Two taper roller bearings on a gearbox's input shaft must run with a slight preload of 0.01 mm. This part fills the gap between the second bearing and the circlip that holds it, and so sets the preload.
- Shaft: 30.01 mm across.
- Bearing: its inner ring's face is the datum. The ring is 43 mm across there, and the part may touch nothing else of the bearing.
- Circlip: DIN 471 for a 30 mm shaft, 1.5 mm thick. It rests on the far side of its groove, nominally 4.5 mm from the datum.
- The true gap differs from gearbox to gearbox and is measured on a trial fit.
- Load: the preload, and thrust from a tooth force of 4 N m / 14.8 mm = 270 N.
- It turns with the shaft at 3,000 rpm, in oil.
- One for each gearbox, 300 a year.

A standard circlip has one thickness and its groove has a tolerance, so neither can set a preload of 0.01 mm. A ring can, if it is ground 0.01 mm longer than the gap measured with the bearings' play just taken up.

The nominal length is 4.5 - 1.5 = 3 mm. Blanks are turned from C45 bar at 3.6 mm, which leaves stock for grinding and covers gaps somewhat over nominal. Grinding also makes the two faces parallel, so the bearing's ring is pressed evenly.

The bore is 30.1 mm, so the ring slides on by hand yet stays nearly central at 3,000 rpm. The outside is 38 mm. That gives the circlip a broad flat face to lean on, and keeps the ring 2.5 mm inside the edge of the bearing's inner ring, away from the rollers.

With only a few hundred newtons on it, plain C45 needs no hardening. The edges have 0.2 mm chamfers, small enough to leave most of each face in contact.

CAD program (build123d, mm):

```python
"""Input spacer. Z runs along the shaft from the gearbox's centre; the datum, the bearing's face, lies at z = 83."""

from build123d import *

SPACER = 3
SLEEVE_D, TAPER_OD, TAPER_T, TAPER_CUP, TAPER_SHOULDER = TAPER = (30, 55, 17, 13, 48)  # 32006: bore, outside, width, the cup's width and its shoulder
IN_BEARING = TAPER
IN_REAR = 66


def chamfered(section):
    """A half section of (diameter, z) corners; a third figure is the chamfer at that corner."""
    points = []
    for before, (d, z, *size), after in zip(section[-1:] + section, section, section[1:] + section):
        for other in (before, after) if size else ():
            way = Vector((other[0] - d) / 2, other[1] - z).normalized() * size[0]
            points.append((d + 2 * way.X, z + way.Y))
        points += [] if size else [(d, z)]
    return points


def tube(bore, outside, start, end, edge=0.3):
    return [(bore, start, edge), (outside, start, edge), (outside, end, edge), (bore, end, edge)]


def pinion_spacer(bearing, rear):
    """Between the rear cone and its circlip; it is ground to take up the pair's play, with 0.01 of preload."""
    return tube(bearing[0] + 0.1, bearing[0] + 8, rear + bearing[2], rear + bearing[2] + SPACER, 0.2)


INPUT_SPACER = pinion_spacer(IN_BEARING, IN_REAR)
section = INPUT_SPACER

with BuildPart() as body:
    with BuildSketch(Plane.XZ):
        Polygon(*[(d / 2, z) for d, z in chamfered(section)], align=None)
    revolve(axis=Axis.Z)

result = body.part
```
